This part closes the top of a model servo, carries its shafts' upper ends and holds it in the model. Datum: middle of the lower rim; x lengthwise, z up; mm.
- Case below: 28.6 x 13.2. Its locating lips rise 3.3, with outer faces at x ±13.05 and y ±5.35.
- Four 1.4 tapping screws from below, at x ±12.4, y ±4.7, reach z 4.6.
- Output journal: 5.92 across at x -6.8, up to 80 N sideways. Its wheel is 10.7 across, top at z 8.55.
- Fixed 1.2 pins: x 0.2, tip at z 10.7, 40 N sideways; x 6.65, tip at z 7.1.
- On them, wheels 10.5 across up to z 4.75 and 2.05; pinions 5.2 and 3.8 across up to z 8.55 and 4.85, the second with a 2.1 boss up to z 5.65.
- Two rubber grommets 34 apart, neck 4.2, groove 1.7, pushed in by the user.
- An 8.4 hub turns on the output above z 11.6.
- 300,000 a year.

The cover is a shell, a bearing, two pin seats and two mounts in one, so I mould it in ABS, which is stiff and takes tapping screws.

The room inside the rim is 26.2 x 10.8 mm, 0.05 clear of the lips on each side. Walls are 1.2 mm, relieved to 1.0 round the wheels. The roof steps: 10.6 mm high over the output and the long pin, 7.3 over the short pin, whose gears end lower.

A full collar with a 6.00 mm bore carries the journal. Its land is 1.75 mm long, so 80 N gives 80 / (5.92 x 1.75) = 7.7 MPa. The pin tips sit in blind 1.22 mm seats, with small bosses outside to keep material over them.

The tabs are 1.8 mm thick, so the grommets' 1.7 mm grooves grip them. Slots 2 mm wide open the 4 mm holes to the tips, and the grommets push in sideways. Screw pilots are 1.1 mm across and 5.6 deep, beyond the screws' points.

CAD program (CadQuery, mm):

```python
"""Gear cover."""

import cadquery as cq
from math import radians, tan

CASE_L, CASE_W, CASE_R = 28.6, 13.2, 1.0
COVER_H = 10.6
SHOULDER_H = 7.3
EDGE_R, SHOULDER_EDGE_R = 0.5, 0.8
WALL = 1.2
ROOF = 1.0
DRAFT = 0.5
SLOPE = tan(radians(DRAFT))
FIT = 0.05  # play a side where one piece locates another
LEAD_IN = 0.3
ROOM_R = 0.4
TURRET_R, STEP_X = 4.1, 0.6
RECESS_RIM, RECESS_DEPTH = 1.7, 0.5
SEAT_BOSS_D, SEAT_BOSS_H = 2.4, 0.7
SEAT_D = 3.5
PIP_X, PIP_D = 9.4, 1.3
TAB_SPAN, TAB_T, TAB_R, TAB_EDGE_R = 40.0, 1.8, 1.0, 0.2
MOUNT_PITCH, MOUNT_D, MOUNT_SLOT = 34.0, 4.0, 2.0
GUSSET_L, GUSSET_H, GUSSET_T, GUSSET_Y = 3.4, 1.2, 1.0, 5.6
SCREW_INSET = 1.9
SCREW_CLEAR_D, SCREW_PILOT_D, SCREW_PILOT_DEPTH, SCREW_BOSS_R = 1.5, 1.1, 5.6, 1.8
SCREW_X, SCREW_Y = CASE_L / 2 - SCREW_INSET, CASE_W / 2 - SCREW_INSET
SCREWS = [(i * SCREW_X, j * SCREW_Y) for i in (-1, 1) for j in (-1, 1)]
OUTPUT_CENTRES = 7.0
PIN_CENTRES = 6.45
OUTPUT_X = -CASE_L / 2 + 7.5
LONG_PIN_X = OUTPUT_X + OUTPUT_CENTRES
SHORT_PIN_X = LONG_PIN_X + PIN_CENTRES
WELL_Z = -0.9
END_PLAY, GEAR_GAP, RUNNING_GAP = 0.15, 0.3, 0.2
FIRST_W = 0.9
SECOND_WEB = 0.9
THIRD_W = 2.4
OUTPUT_W = 3.5
BRIDGE_T = 0.7
POST_GAP = 0.15
GEAR_ROOM_R = 5.6
FIRST_Z = WELL_Z + RUNNING_GAP
BRIDGE_Z = FIRST_Z + FIRST_W + 2 * FIT
SECOND_TOP = BRIDGE_Z + BRIDGE_T + POST_GAP + SECOND_WEB
THIRD_Z = SECOND_TOP + GEAR_GAP
OUTPUT_Z = THIRD_Z + THIRD_W + GEAR_GAP
HIGH_ROOF, LOW_ROOF = COVER_H - ROOF, SHOULDER_H - RECESS_DEPTH - ROOF
UNDER_DECK = WELL_Z - ROOF
COLLAR_Z = OUTPUT_Z + OUTPUT_W + END_PLAY
PIN_SEAT_D = 1.22
LONG_PIN_L, SHORT_PIN_L = 12.6, 6.5
LONG_PIN_Z, SHORT_PIN_Z = UNDER_DECK, BRIDGE_Z + 0.3
JOURNAL_D = 5.92
JOURNAL_PLAY = 0.08
COLLAR_R = 4.0
JOURNAL_BORE = JOURNAL_D + JOURNAL_PLAY
INNER_L, INNER_W = CASE_L - 2 * WALL, CASE_W - 2 * WALL


def rounded_rect(length, width, radius):
    return cq.Sketch().rect(length, width).vertices().fillet(radius)


def room_outline(inset=0.0):
    """The room inside the walls, between the four screw bosses."""
    boss = 2 * (SCREW_INSET - WALL + SCREW_BOSS_R + inset)
    x, y = INNER_L / 2 - inset - FIT, INNER_W / 2 - inset - FIT
    off_walls = cq.selectors.BoxSelector((-x, -y, -1), (x, y, 1))
    return (
        cq.Sketch()
        .rect(INNER_L - 2 * inset, INNER_W - 2 * inset)
        .rarray(INNER_L, INNER_W, 2, 2)
        .rect(boss, boss, mode="s")
        .reset()
        .vertices(off_walls)
        .fillet(SCREW_BOSS_R + inset)
        .reset()
        .vertices(-off_walls)
        .fillet(ROOM_R - inset)
        .reset()
    )


def block_room_outline(inset):
    """What is left of that room under the raised block."""
    return (
        room_outline(inset)
        .push([(STEP_X - WALL - inset + CASE_L / 2, 0)])
        .rect(CASE_L, CASE_W, mode="s")
        .reset()
    )


def from_below(z):
    """A workplane that faces down, for holes drilled upwards."""
    return cq.Workplane(cq.Plane(origin=(0, 0, z), xDir=(1, 0, 0), normal=(0, 0, -1)))


# Tabs, open to their tips for the grommets
cover = (
    cq.Workplane()
    .placeSketch(rounded_rect(TAB_SPAN, CASE_W, TAB_R))
    .extrude(TAB_T, taper=DRAFT)
    .faces(">Z")
    .workplane()
    .rarray(MOUNT_PITCH, 1, 2, 1)
    .hole(MOUNT_D)
    .faces(">Z")
    .edges()
    .fillet(TAB_EDGE_R)
)
cover = cover.cut(
    cq.Workplane()
    .rarray(TAB_SPAN, 1, 2, 1)
    .box(TAB_SPAN - MOUNT_PITCH, MOUNT_SLOT, TAB_T, centered=(True, True, False))
)

# Shell: a low shoulder over the motor, a raised block and turret over the last stage
shoulder = (
    cq.Workplane()
    .placeSketch(rounded_rect(CASE_L, CASE_W, CASE_R))
    .extrude(SHOULDER_H, taper=DRAFT)
    .faces(">Z")
    .edges()
    .fillet(SHOULDER_EDGE_R)
)
block_outline = (
    cq.Sketch()
    .push([((STEP_X - CASE_L / 2) / 2, 0)])
    .rect(CASE_L / 2 + STEP_X, CASE_W)
    .reset()
    .vertices()
    .fillet(CASE_R)
    .reset()
    .push([(STEP_X, 0)])
    .circle(TURRET_R)
    .reset()
    .clean()
    .vertices(
        cq.selectors.BoxSelector(
            (STEP_X - FIT, -TURRET_R - FIT, -1), (STEP_X + FIT, TURRET_R + FIT, 1)
        )
    )
    .fillet(LEAD_IN)
    .reset()
)
block = (
    cq.Workplane()
    .placeSketch(block_outline)
    .extrude(COVER_H, taper=DRAFT)
    .faces(">Z")
    .edges()
    .fillet(EDGE_R)
)
cover = cover.union(shoulder).union(block)

recess = (
    cq.Workplane(origin=(0, 0, SHOULDER_H - RECESS_DEPTH))
    .moveTo((STEP_X + CASE_L / 2) / 2, 0)
    .rect(CASE_L / 2 - STEP_X - 2 * RECESS_RIM, CASE_W - 2 * RECESS_RIM)
    .extrude(RECESS_DEPTH)
    .cut(
        cq.Workplane(origin=(STEP_X, 0, SHOULDER_H - RECESS_DEPTH))
        .circle(TURRET_R + LEAD_IN)
        .extrude(RECESS_DEPTH)
    )
)
cover = cover.cut(recess)

# Bosses over the pins and the pip, rooted in the roof
for x, d, foot, top in (
    (LONG_PIN_X, SEAT_BOSS_D, HIGH_ROOF, COVER_H),
    (SHORT_PIN_X, SEAT_D, LOW_ROOF, SHOULDER_H),
):
    cover = cover.union(
        cq.Workplane(origin=(x, 0, foot))
        .circle(d / 2)
        .extrude(top + SEAT_BOSS_H - foot)
        .faces(">Z")
        .edges()
        .fillet(0.2)
    )
cover = cover.union(
    cq.Workplane(origin=(PIP_X, 0, LOW_ROOF)).circle(PIP_D / 2).extrude(SHOULDER_H - LOW_ROOF)
)

# Gussets of the tabs, their slope run on into the tab
root = CASE_L / 2 - WALL / 2
for side in (-1, 1):
    for y in (-GUSSET_Y, GUSSET_Y):
        cover = cover.union(
            cq.Workplane("XZ", origin=(0, y, 0))
            .polyline(
                [
                    (side * root, TAB_T - GUSSET_H / 2),
                    (side * (root + 1.5 * GUSSET_L), TAB_T - GUSSET_H / 2),
                    (side * root, TAB_T + GUSSET_H),
                ]
            )
            .close()
            .extrude(GUSSET_T / 2, both=True)
        )

# Gear chamber
room = cq.Workplane().placeSketch(room_outline()).extrude(LOW_ROOF, taper=DRAFT)
block_room = (
    cq.Workplane(origin=(0, 0, LOW_ROOF))
    .placeSketch(block_room_outline(LOW_ROOF * SLOPE))
    .extrude(HIGH_ROOF - LOW_ROOF, taper=DRAFT)
)
turret_room_r = TURRET_R - WALL - LOW_ROOF * SLOPE
turret_room = (
    cq.Workplane(origin=(STEP_X, 0, LOW_ROOF))
    .moveTo(-2 * WALL, -turret_room_r)
    .lineTo(0, -turret_room_r)
    .threePointArc((turret_room_r, 0), (0, turret_room_r))
    .lineTo(-2 * WALL, turret_room_r)
    .close()
    .extrude(HIGH_ROOF - LOW_ROOF, taper=DRAFT)
)
cover = cover.cut(room).cut(block_room).cut(turret_room)
for x, roof in ((OUTPUT_X, HIGH_ROOF), (LONG_PIN_X, LOW_ROOF), (SHORT_PIN_X, LOW_ROOF)):
    cover = cover.cut(
        cq.Solid.makeCone(GEAR_ROOM_R, GEAR_ROOM_R - roof * SLOPE, roof, pnt=cq.Vector(x, 0, 0))
    )

# The collar that carries the journal all round, and the boss for the long pin
for x, r in ((OUTPUT_X, COLLAR_R), (LONG_PIN_X, SEAT_D / 2)):
    cover = cover.union(
        cq.Workplane(origin=(x, 0, COLLAR_Z)).circle(r).extrude(HIGH_ROOF - COLLAR_Z)
    )
cover = (
    cover.copyWorkplane(from_below(COLLAR_Z))
    .pushPoints([(OUTPUT_X, 0)])
    .cskHole(JOURNAL_BORE, JOURNAL_BORE + LEAD_IN, 90)
)

# Blind seats for the tips of the pins, and pilot holes for the case screws
for x, roof, tip in (
    (LONG_PIN_X, COLLAR_Z, LONG_PIN_Z + LONG_PIN_L),
    (SHORT_PIN_X, LOW_ROOF, SHORT_PIN_Z + SHORT_PIN_L),
):
    cover = (
        cover.copyWorkplane(from_below(roof))
        .pushPoints([(x, 0)])
        .cskHole(PIN_SEAT_D, PIN_SEAT_D + 2 * LEAD_IN, 90, tip + END_PLAY - roof)
    )
cover = (
    cover.copyWorkplane(from_below(0))
    .pushPoints(SCREWS)
    .cskHole(SCREW_PILOT_D, SCREW_CLEAR_D, 60, SCREW_PILOT_DEPTH)
)

result = cover
```
